Please design the shaft for a wire drum that runs at 1370 rpm and reverses all day. The motor gives 2.5 N m, 5.6 N m at peak. Zero is the drum's middle, plus is the gear side.

- Drum ends: two discs, 25 mm bore, pressed on at 77 to 97 on both sides.
- Covers with a 26 mm bore surround the shaft at 102 to 105, both sides; the gap should keep coolant out.
- Bearings 6204 (20 mm bore, 14 mm wide): at 105 to 119, and at -106 to -120.
- Gear side: a loose spacer, 20.1 mm bore, from 119 to 133; then a pinion, 17 mm bore, 12 mm wide, with a key 5 x 5 x 11; a 1 mm tab washer with an inner tongue; a lock nut M17x1, 5 mm wide.
- Motor side: a clamp coupling, 17 mm bore, open from -125 to -151.

The drum weighs about 7 kg. One per machine, 60 machines a year.

Nearly every diameter follows from what sits on the shaft, so my work is in the shoulders. I start from 28 mm bright bar in C45 and turn each end in steps. The middle, from -77 to 77, keeps the bar's full size and stops both drum ends.

The seats for the drum ends are 25.06 mm, a press of 0.06 mm. They run on through the covers with 0.47 mm of gap all round, and their ends are the shoulders for the bearings at 105 and -106.

On the gear side the 20 mm seat stops at 132, 1 mm short of the pinion. The lock nut therefore clamps pinion, spacer and inner ring together, and not the pinion against the shaft. The key seat is 3 mm deep. A shallower groove, 2 mm deep, runs out through the M17x1 thread for the washer's tongue.

The coupling end is plain 17 mm to -149. At peak torque it sees 16 x 5600 / (π x 17³) = 5.8 MPa, so frequent reversing is no concern.

CAD program (FreeCAD, mm):

```python
"""Drum shaft."""

import FreeCAD as App
import Part
from FreeCAD import Vector

DRUM_L = 200
DRUM_END_T = 20
DRUM_LIP = 3
DRUM_COLLAR = DRUM_L / 2 - DRUM_LIP - DRUM_END_T
HOUSING_INNER = 105
DRUM_FLOAT = 1
GEAR_W = 12
FIRST_GEARS = 133
KEY_W, KEY_FLOOR, KEYWAY_TOP = 5, 5.5, 10.8  # DIN 6885 on a shaft of 17
TONGUE_FLOOR = 6.5
NUT_THREAD_L = 8


def turned(profile):
    """A profile (r, z), revolved about z."""
    points = [Vector(r, 0, z) for r, z in profile]
    face = Part.Face(Part.makePolygon(points + points[:1]))
    return face.revolve(Vector(0, 0, 0), Vector(0, 0, 1), 360)


def stepped(start, *steps, lead_in=0.5):
    """A shaft along z: each step is (diameter, where it ends); both ends are chamfered."""
    profile, z = [], start
    for d, end in steps:
        profile += [(d / 2, z), (d / 2, end)]
        z = end
    first, last = profile[0][0], profile[-1][0]
    return turned([(0, start), (first - lead_in, start), (first, start + lead_in), *profile[1:-1], (last, z - lead_in), (last - lead_in, z), (0, z)])


def key_seat(middle):
    r = KEY_W / 2
    reach = (GEAR_W - 1) / 2
    low, high = middle - reach + r, middle + reach - r
    a, b = Vector(KEY_FLOOR, -r, low), Vector(KEY_FLOOR, r, low)
    c, d = Vector(KEY_FLOOR, r, high), Vector(KEY_FLOOR, -r, high)
    outline = Part.Wire([
        Part.Arc(a, Vector(KEY_FLOOR, 0, middle - reach), b).toShape(),
        Part.LineSegment(b, c).toShape(),
        Part.Arc(c, Vector(KEY_FLOOR, 0, middle + reach), d).toShape(),
        Part.LineSegment(d, a).toShape(),
    ])
    keyway = Part.Face(outline).extrude(Vector(KEYWAY_TOP - KEY_FLOOR, 0, 0))  # keyed shaft 17
    tongue = Part.makeBox(KEYWAY_TOP - TONGUE_FLOOR, KEY_W, GEAR_W / 2 + NUT_THREAD_L, Vector(TONGUE_FLOOR, -r, middle))
    return keyway, tongue


shaft = stepped(-149, (17, -121), (20, -HOUSING_INNER - DRUM_FLOAT), (25.06, -DRUM_COLLAR), (28, DRUM_COLLAR), (25.06, HOUSING_INNER), (20, FIRST_GEARS - 1), (17, FIRST_GEARS + GEAR_W + NUT_THREAD_L))
for seat in key_seat(FIRST_GEARS + GEAR_W / 2):
    shaft = shaft.cut(seat)

result = shaft.removeSplitter()
Part.show(result)
```
